We need 600,000 small free-rolling wheels a year, two for each solar toy car. The wheel turns together with its axle. Positions are from the car's centre plane, in mm.

1. Axle: steel, centre 7.25 above the floor. It is 1.2 across up to 18.6, then narrows to a knurled tip, 1.0 across, from 18.8 to its end at 21.0.
2. The chassis wall ends at 17.0. The wheel may rub there only on a small radius, and needs some end play.
3. A child presses it on with less than 45 N; after that it stays on.
4. It carries 3.65 N when a hand leans on the car.
5. The car has only about 20 mN of push in full sun, so the wheel must be light and round.
6. The car may be 54 wide.

Little push is available, so the wheel is a thin ABS shell: rim and face are about 1.1 mm thick, with three openings in the face. It is 14.5 mm across and 4.4 wide. The tread is highest in its middle, by 0.03 to 0.05 mm.

The hub is 3 mm across and stands 0.3 mm proud of the rim, ending at 17.3. If the wheel drifts inward, only this small ring meets the chassis wall, where friction has a short lever. Each side has 0.3 mm of end play.

The bore has two steps. A 1.24 mm pilot slides over the axle and lines the wheel up; then 1.6 mm of 0.985 bore grips the knurled tip. The estimated push is 30 N, to be tested. A floor stops the axle's end at 21.0, so both wheels sit at the right depth without measuring.

The mould parts in the middle of the tread, and a pin gate on the hub's dome leaves no stub on the rolling surface.

The part in build123d (millimetres):

```python
"""Front wheel. Its axle lies on z; z = 0 is the rim's inner face, 17.6 from the car's centre plane, and z points outward."""

from build123d import *

DRAFT = 1
ROD = 1.2  # both axles
TIP_D = 1
GRIP, GRIP_L, PILOT_PLAY = 0.015, 1.6, 0.04  # interference on steel, the length that grips, and clearance on the wire
FRONT_R, FRONT_W, FRONT_Y = 7.25, 4.4, 17.6  # radius, width, inner face
FRONT_AXLE_L = 42
SPOKES = 3
FRONT_OPENINGS = (2.8, 5.5, 2.5)


def outline(plane, *corners):
    """A polygon on a plane; a corner with a third number is rounded to that radius."""
    with BuildSketch() as sketch:
        points = [c[:2] for c in corners]
        left_turning = sum(a[0] * b[1] - a[1] * b[0] for a, b in zip(points, points[1:] + points[:1])) > 0
        Polygon(*(points if left_turning else points[::-1]), align=None)
        for corner in corners:
            if len(corner) == 3:
                fillet(sketch.vertices().sort_by_distance((*corner[:2], 0))[0], corner[2])
    return plane * sketch.sketch


def axle_bore(mouth, floor):
    """A hub's bore as points (r, z) from its mouth to the floor that the axle stops on: lead-in, pilot and grip."""
    pilot, bore = (ROD + PILOT_PLAY) / 2, (TIP_D - GRIP) / 2
    return [(pilot + 0.3, mouth), (pilot, mouth + 0.3), (pilot, floor - GRIP_L - 0.3), (bore, floor - GRIP_L), (bore, floor), (0, floor)]


def wheel_openings(r0, r1, width, top):
    """Three openings, round at their outer ends, through the groove."""
    with BuildPart() as openings:
        with BuildSketch(Plane.XY.offset(top + 0.4)):
            with PolarLocations(0, SPOKES):
                add(outline(Plane.XY, (r0, -width / 2, 0.4), (r1, -width / 2, width / 2 - 0.1), (r1, width / 2, width / 2 - 0.1), (r0, width / 2, 0.4)))
        extrude(amount=-3.2, taper=DRAFT)
    return openings.part


r, w, floor = FRONT_R, FRONT_W, FRONT_AXLE_L / 2 - FRONT_Y
with BuildPart() as wheel:
    with BuildSketch(Plane.XZ):
        with BuildLine():
            Polyline((0, w + 0.1), *reversed(axle_bore(-0.3, floor)), (1.5, -0.3), (1.55, w - 1.3), (3.3, w - 2.3), (4.9, w - 2.3), (5.6, w - 1.15), (r - 1.2, w - 1.25), (r - 1.1, 0), (r - 0.5, 0))
            ThreePointArc((r - 0.5, 0), (r - 0.2, 0.15), (r - 0.05, 0.5))
            Polyline((r - 0.05, 0.5), (r, w / 2), (r - 0.03, w - 1.3))
            ThreePointArc((r - 0.03, w - 1.3), (r - 0.4, w - 0.4), (r - 1.3, w))
            Line((r - 1.3, w), (5.6, w))
            ThreePointArc((5.6, w), (4.9, w - 0.3), (4.4, w - 1.2))
            Line((4.4, w - 1.2), (3.6, w - 1.2))
            TangentArc((0, w + 0.1), (3.6, w - 1.2), tangent=(1, 0))
        make_face()
    revolve(axis=Axis.Z)
    add(wheel_openings(*FRONT_OPENINGS, w), mode=Mode.SUBTRACT)

result = wheel.part
```
